- Middle shaft of a hoist's gearbox: takes torque from a slip clutch, drives the load gear, and carries the brake.
- Datum: outer face of the rear 6204 bearing, which fills 0 to 14 mm.
- Load gear: 22 to 52 mm, module 2, 69 teeth, helical, 82 mm centres, ratio 5.75.
- Clutch, 55 to 87 mm: two hubs, bore 20 mm, each with keyways for two opposite 6 × 6 keys.
- Then disc springs and a pressure ring, the front 6204 (97 to 111 mm), a seal sleeve, and the brake's hub (122 to 154 mm, keyed the same way).
- One M20 × 1 nut, 154 to 164 mm, must squeeze everything from the clutch outward with 10 kN.
- Torque: 67 N m lifting, 97 N m at slip, 112 N m braking; 170 rpm.
- Splash oil up to the seal.
- Make 3,000 a year.

A ratio of 5.75 to 69 teeth means a 12-tooth pinion, cut into the shaft itself. Its profile shift of 0.4 avoids undercut, and a helix of about 9° fills the 82 mm centres.

The teeth run from 14 to 55 mm, wider than the gear, so their ends are the shoulders for the rear bearing and the clutch. From there to the thread the shaft is one straight 19.97 mm diameter. Clutch, bearing, sleeve and brake hub all slide on it, and the single nut can load them together.

Two pairs of key slots, 28 mm long, face each other. Counting only the 13 mm core between them, 112 N m gives 260 MPa in shear. That, and the tooth contact, call for case-hardened 20MnCr5. The shaft is turned, slotted, hobbed, hardened short of the thread so that stays tough, and ground at its seats.

The model, in build123d:

```python
"""Layshaft, along Z. The brief's datum, the rear bearing's outer face, lies at Z = 28."""

from collections import namedtuple
from math import acos, atan, cos, degrees, pi, radians, sin, tan
from build123d import *

JOINT = 80
Gear = namedtuple("Gear", "module count shift helix angle addendum dedendum backlash", defaults=(20, 1, 1.25, 0.1))


def gear_pair(module, pinion, wheel, shift):
    """A right-handed pinion and its wheel, with the helix that fills the centres."""
    helix = degrees(acos(module * (pinion + wheel) / (2 * CENTRES)))
    return Gear(module, pinion, shift, helix), Gear(module, wheel, -shift, -helix)


CENTRES = 82
SEAT_PRESS = 0.012
SLIDING = 0.03
SLOW_PINION, SLOW_WHEEL = gear_pair(2, 12, 69, 0.4)
LOAD_GEAR_BACK = 50
LAY_SEAT = 28
CLUTCH_BACK = 83
CLUTCH_PLATE = 6
LINING_T = 2
CLUTCH_FACE = 16
CLUTCH_WHEEL = CLUTCH_BACK + CLUTCH_PLATE + LINING_T
CLUTCH_MID = CLUTCH_WHEEL + CLUTCH_FACE / 2
LAY_D = 20
LAY_END = 195
KEY_W = 6
KEY_L = 28
KEY_FLOOR = 6.5
LAY_KEYS = [CLUTCH_MID, 165.5]
CUT = Mode.SUBTRACT
ORIGIN = [(0, 0)]


def outline(*corners):
    """A polygon from corners (x, y), (x, y, radius) or (x, y, -chamfer)."""
    if sum(a[0] * b[1] - a[1] * b[0] for a, b in zip(corners, corners[1:] + corners[:1])) < 0:
        corners = corners[::-1]
    with BuildSketch() as shape:
        Polygon(*[c[:2] for c in corners], align=None)
        for x, y, size in (c for c in corners if len(c) == 3):
            (fillet if size > 0 else chamfer)(shape.vertices().sort_by_distance((x, y, 0))[0], abs(size))
    return shape.sketch


def slot(length, width, mid=(0, 0), turn=0):
    with BuildSketch() as shape:
        with Locations(mid):
            SlotOverall(length, width, rotation=turn)
    return shape.sketch


def pad(sketch, start, end, draft=0, mode=Mode.ADD, on=Plane.XY):
    """Extrudes a sketch between two heights over a plane; with draft it narrows toward the end."""
    solid = Solid.extrude_taper(sketch.face(), (0, 0, abs(end - start)), draft) if draft else Solid.extrude(sketch.face(), (0, 0, abs(end - start)))
    add(on.offset(start) * (solid if end > start else solid.mirror(Plane.XY)), mode=mode)


def rod(d, start, end, at=ORIGIN, mode=Mode.ADD, on=Plane.XY):
    with Locations(*[on.location * Pos(x, y, (start + end) / 2) for x, y in at]):
        Cylinder(d / 2, abs(end - start), mode=mode)


def bore(d, start, end, at=ORIGIN, on=Plane.XY):
    rod(d, start, end, at, CUT, on)


def turned(*corners, mode=Mode.ADD):
    """Revolves an outline of (radius, z) about Z."""
    revolve(Plane.XZ * outline(*corners), Axis.Z, mode=mode)


def relief(d, shoulder, side):
    """The corners of a DIN 509 E undercut, for a ground seat on that side of its shoulder."""
    return [(d / 2 - 0.3, shoulder, 0.6), (d / 2 - 0.3, shoulder + 1.4 * side), (d / 2, shoulder + 2.5 * side)][::side]


def centre_hole(face, inward):
    """A 60 degree centre, on which a shaft is turned and ground."""
    turned((0, face), (CENTRE_D / 2, face), (0, face + inward * CENTRE_D / 2 * tan(radians(60))), mode=CUT)


def pitch_r(gear):
    return gear.module * gear.count / cos(radians(gear.helix)) / 2


def tip_r(gear):
    return pitch_r(gear) + gear.module * (gear.shift + gear.addendum)


def root_r(gear):
    return pitch_r(gear) + gear.module * (gear.shift - gear.dedendum)


def flank(gear, shares):
    """Radius and half angle of an involute tooth, at those shares of its height."""
    slope = tan(radians(gear.angle))
    alpha = atan(slope / cos(radians(gear.helix)))
    base = pitch_r(gear) * cos(alpha)
    foot = max(base, root_r(gear))
    at_base = (pi / 2 + 2 * gear.shift * slope) / gear.count - gear.backlash / pitch_r(gear) / 2 + tan(alpha) - alpha
    return [(r, at_base - tan(acos(base / r)) + acos(base / r)) for r in (foot + (tip_r(gear) - foot) * share for share in shares)]


def gear_section(gear):
    """A tooth points along X."""
    side, root, step = flank(gear, (0, 0.12, 0.35, 0.65, 1)), root_r(gear), 2 * pi / gear.count
    (foot, wide), (tip, narrow) = side[0], side[-1]
    polar = lambda r, a: (r * cos(a), r * sin(a))
    with BuildLine(mode=Mode.PRIVATE) as tooth:
        for s in (-1, 1):
            Spline(*[polar(r, s * half) for r, half in side])
            if root < foot:
                Line(polar(root, s * wide), polar(foot, s * wide))
        ThreePointArc(polar(tip, -narrow), polar(tip, 0), polar(tip, narrow))
        ThreePointArc(polar(root, wide), polar(root, step / 2), polar(root, step - wide))
    return Face(Wire([edge.rotate(Axis.Z, degrees(step * k)) for k in range(gear.count) for edge in tooth.edges()]))


def teeth(gear, start, end, middle):
    """Helical teeth; one points along X at the height middle."""
    twist = degrees(tan(radians(gear.helix)) / pitch_r(gear))
    face = Pos(0, 0, start) * Rot(0, 0, twist * (start - middle)) * gear_section(gear).face()
    add(Solid.extrude_linear_with_rotation(face, (0, 0, start), (0, 0, end - start), twist * (end - start)))


def pinion_teeth(gear, start, end, middle):
    """Turns a shaft's collar into a pinion."""
    bore(3 * tip_r(gear), start, end)
    teeth(gear, start, end, middle)


CENTRE_D = 5
LAYSHAFT = [  # shaft seat 6204, keyed shaft 20, M20 x 1; the clutch nut presses the disc springs through all that slides on the shaft
    (0, LAY_SEAT), ((LAY_D + SEAT_PRESS) / 2, LAY_SEAT, -0.8), *relief(LAY_D + SEAT_PRESS, LAY_SEAT + 14, -1),
    (tip_r(SLOW_PINION), LAY_SEAT + 14), (tip_r(SLOW_PINION), CLUTCH_BACK), *relief(LAY_D - SLIDING, CLUTCH_BACK, 1), ((LAY_D - SLIDING) / 2, LAY_END, -1), (0, LAY_END)]

with BuildPart() as part:
    turned(*LAYSHAFT)
    centre_hole(LAY_SEAT, 1)
    centre_hole(LAY_END, -1)
    for middle in LAY_KEYS:
        for s in (-1, 1):
            pad(slot(KEY_L, KEY_W, (0, middle), 90), s * KEY_FLOOR, s * LAY_D, mode=CUT, on=Plane.YZ)
    pinion_teeth(SLOW_PINION, LAY_SEAT + 14, CLUTCH_BACK, (LOAD_GEAR_BACK + JOINT) / 2)

result = part.part
```
